- Job: tie together the two top rails of a mobile robot's welded frame, and support the deck between them.
- Rails: 30 x 30 mm steel tubes, parallel, with inner faces 300 mm apart. The deck lies on their top faces, and must lie on this part too.
- Each frame has two of this part, one behind the other. The front one also has an 8 mm steel plate welded along its front face, level with the top. It carries a mast.
- Deck load: up to 1,470 N, spread over the 300 mm.
- Mast: a push of 150 N, 850 mm above, twists the part at mid-length with 128 N m.
- Dry indoor use; the frame is coated after welding.
- 600 a year.

The part fills a 300 mm gap between 30 mm tubes, so I saw it square from the same stock: 30 x 30 x 2 mm tube in S235. Top and bottom then lie level with the rails, and the ends weld all round without brackets.

Both ends are closed by the rails. A 6 mm hole at mid-length, through one wall only, lets hot air out during welding. It faces down, away from the deck.

Taken as simply supported, the deck load gives 1,470 × 300/8 = 55,000 N mm. About 1,600 mm³ of section is left at the hole, so the stress is 34 MPa. The mast's twist splits to both ends: 64,000/(2 × 28² × 2) = 20 MPa of shear. S235 has ample reserve for both.

CAD program (build123d, mm):

```python
"""Cross tube, drawn standing along z. In the frame it lies level, with its +X side, which has the vent, facing down."""

from build123d import *

TUBE, TUBE_WALL, TUBE_R, VENT = 30, 2, 3, 6
RAIL_Y = 165


def tube(length):
    with BuildPart(mode=Mode.PRIVATE) as piece:
        with BuildSketch():
            RectangleRounded(TUBE, TUBE, TUBE_R)
            offset(amount=-TUBE_WALL, mode=Mode.SUBTRACT)
        extrude(amount=length)
    return piece.part


CROSS_L = 2 * RAIL_Y - TUBE

with BuildPart() as piece:
    add(tube(CROSS_L))
    with Locations(Plane.YZ.offset(TUBE / 2)), Locations((0, CROSS_L / 2)):  # weld vent
        Hole(VENT / 2, 2 * TUBE_WALL)

result = piece.part
```
